- Clamps the changeable neck of a robot's welding torch, by hand and without tools.
- Datum: the front end of the torch housing; distances run forward.
- Housing: plastic laminate, with an M32 × 1.5 thread from −12.5 to 0 mm. Behind it, at −16 mm, is a shoulder 40 mm across.
- An insulating bush takes the nut's pressure on a step at 10 mm. It is 29 mm across behind the step and 23 mm in front.
- Clamping force about 1 kN, from roughly 5 N m by hand.
- The nut stays on the neck, a bent 15 mm tube, when the neck is taken off. The tube's insulating sleeve is 18 mm across, and the gas nozzle at its front end 22 mm.
- Weld spatter must not jam it.
- Production: 300 a year.

Brass runs smoothly on a laminate thread and spatter doesn't stick to it readily, so I turn the nut from C360. The bush keeps it off the live parts, so metal is allowed here.

It is 39 mm across, just under the housing's 40 mm shoulder, which gives the hand a good lever and leaves no edge to catch. Its ends have 2 mm chamfers.

Its outside has a straight knurl of 1.6 mm pitch, 0.7 mm deep and no more than 39 mm over the crests, which runs out in the chamfers. 5 N m at a radius of 19.5 mm is a pull of 256 N round the rim. On a smooth nut, with friction of about 0.3, fingers and thumb would have to press with some 850 N in all, which they can't, and the nut would miss its 1 kN. The knurl's flanks slope at 45°, so even without friction a press of 256 N in all gives that pull. That is about 130 N from either side, which a hand closed round the nut can give. Friction on the flanks is the reserve for skin that doesn't fill the grooves.

A lip 4 mm thick with a 23.5 mm hole bears on the bush's step. From there the nut reaches back to −11 mm, so 11 mm of thread are engaged, about seven turns. That spreads 1 kN over some 500 mm² of the softer laminate, or 2 MPa. The nut's rear end stays 5 mm clear of the shoulder, so it always tightens on the neck and never on the housing.

Between thread and lip is a relief, 32.6 mm across and 3 mm long, where the threading tool runs out. Under the knurl the wall is 2.8 mm over the thread and 2.5 mm over the relief.

The lip's hole has to pass the bush's 23 mm nose, so it also passes the 22 mm nozzle, and with nothing to stop it the nut would slide off the front of a neck that has been taken off. So I ask the neck's designer for a silicone O-ring, 17 × 4 mm, on the sleeve at 35 mm: it stands about 26 mm across there and stops the nut. The nut is free of its thread when its front is at 25 mm, so the ring isn't in its way.

The part in build123d (millimetres):

```python
"""Hand nut. Heights run forward from its rear end, which sits at -11 mm from the front end of the torch housing."""

from build123d import *

LEAD_IN = 0.5
NECK_BUSH_NOSE = (23, 25)
NUT_D, NUT_THREAD, NUT_L, NUT_LIP, NUT_RELIEF = 39, 32, 25, 4, (32.6, 3)
NUT_KNURL = (76, 0.7)  # grooves and their depth; the pitch is 1.6


def turned(profile, plane=Plane.XY):
    """A solid of revolution about the plane's normal; corners are (diameter, height) and may carry a radius."""
    corners = [Vector(p[0] / 2, 0, p[1]) for p in profile]
    face = Face(Wire.make_polygon(corners))
    for corner, p in zip(corners, profile):
        if len(p) > 2:
            face = face.fillet_2d(p[2], [face.vertices().sort_by_distance(corner)[0]])
    return plane * Solid.revolve(face, 360, Axis.Z)


def stepped(start, *steps, lead=LEAD_IN, bore=False):
    """The corners of a turned contour from steps of (diameter, where it ends), with a chamfer at both ends."""
    corners, way = [], 2 * lead if bore else -2 * lead
    for d, end in steps:
        corners += [(d, start), (d, start := end)]
    (d0, z0), (d1, z1) = corners[0], corners[-1]
    return [(d0 + way, z0), (d0, z0 + lead), *corners[1:-1], (d1, z1 - lead), (d1 + way, z1)] if lead else corners


def bush(outside, inside=None):
    return turned(outside + (inside[::-1] if inside else [(0, outside[-1][1]), (0, outside[0][1])]))


def knurl(d, length, count, depth):
    """The grooves of a straight knurl, 90 degrees wide; they run out in the chamfers."""
    root, side = d / 2 - depth, depth + 0.05
    groove = Solid.extrude(Face(Wire.make_polygon([(root, 0, 0), (root + side, -side, 0), (root + side, side, 0)])), (0, 0, length))
    return [Rot(0, 0, (k + 0.5) * 360 / count) * groove for k in range(count)]


lip = NUT_L - NUT_LIP
with BuildPart() as nut:
    add(bush(stepped(0, (NUT_D, NUT_L), lead=2), stepped(0, (NUT_THREAD, lip - NUT_RELIEF[1]), (NUT_RELIEF[0], lip), (NECK_BUSH_NOSE[0] + 0.5, NUT_L), bore=True)))
    add(knurl(NUT_D, NUT_L, *NUT_KNURL), mode=Mode.SUBTRACT)

result = nut.part
```
